Air for a mist sprayer comes from one axial fan inside its head, and five such fans are needed a year. It should move 0.075 m³/s against 430 Pa at 9,000 rpm, and the motor gives it 0.066 N m. The motor's face is the datum. Its 5 mm shaft has a 0.5 mm flat from 10.8 to 24 mm ahead of the face, and a fixed plate behind the fan ends 4.8 mm ahead of it. The round duct is 136 mm wide inside at this place. Air flows forward, away from the motor, which turns the fan anticlockwise as seen from ahead. Rain and some disinfectant can reach the fan while it runs, and the head gets warm in the sun.

I fill the duct to 133 mm, which leaves about 1.5 mm at the tips, and make the hub 80 mm. The ring between them has 8,870 mm², so the air passes at 8.5 m/s while the blades' middle moves at 50 m/s: it arrives at about 10 degrees to the plane of rotation. Seven blades that twist 32 degrees over 10 mm of depth stand at 19 degrees there, steeper at the hub and flatter at the tip, as the blade speed asks.

Printing suits five twisted wheels a year, and ASA stands sun and water. At 9,000 rpm a blade pulls on its root with only about 2 MPa. It is printed solid in 0.1 mm layers, so no hollow upsets the balance, and still has to be balanced before fitting.

The hub is a cup with 3 mm walls, to save weight. A boss of 14 mm, also 14 long, covers the shaft's whole flat. Its D-shaped bore has 0.1 mm of play for glue.

CAD program (CadQuery, mm):

```python
"""Blower impeller. z = 0 is its rear face, 10.8 mm ahead of the motor's face, where the shaft's flat begins; z points forward."""

import math

import cadquery as cq

BLOWER_SHAFT = 5
FAN_D = 133
FAN_HUB = 80
FAN_L = 10
FAN_BLADES = 7
FAN_TWIST = 32
FAN_WALL = 3
FAN_BOSS = 14


def polar(r, angle):
    return (r * math.cos(math.radians(angle)), r * math.sin(math.radians(angle)))


def d_section(d, flat):
    r = d / 2
    h = math.sqrt(r**2 - flat**2)
    return cq.Workplane("XY").moveTo(flat, h).threePointArc((-r, 0), (flat, -h)).close()


half = math.degrees(math.atan2(8, FAN_D))
root = FAN_HUB / 2 - 1
tip = FAN_D / 2
blade = (
    cq.Workplane("XY")
    .moveTo(*polar(root, -half))
    .lineTo(*polar(tip, -half))
    .threePointArc((tip, 0), polar(tip, half))
    .lineTo(*polar(root, half))
    .threePointArc((root, 0), polar(root, -half))
    .close()
)
# blunt edges
wedge = (
    cq.Workplane("XY")
    .workplane(offset=-1)
    .polyline([(0, 0), polar(FAN_D, -FAN_TWIST - 1), polar(FAN_D, 1)])
    .close()
    .extrude(FAN_L + 2)
)
vane = blade.twistExtrude(FAN_L, -FAN_TWIST).intersect(wedge)

fan = cq.Workplane("XY").circle(FAN_HUB / 2).extrude(FAN_L)
for i in range(FAN_BLADES):
    fan = fan.union(vane.rotate((0, 0, 0), (0, 0, 1), 10 + i * 360 / FAN_BLADES))

pocket = (
    cq.Workplane("XY")
    .workplane(offset=FAN_WALL)
    .circle(FAN_HUB / 2 - FAN_WALL)
    .extrude(FAN_L - FAN_WALL)
)
boss = cq.Workplane("XY").circle(FAN_BOSS / 2).extrude(FAN_BOSS)
bore = d_section(BLOWER_SHAFT + 0.1, BLOWER_SHAFT / 2 - 0.45).extrude(FAN_BOSS)

result = fan.cut(pocket).union(boss).cut(bore)
```
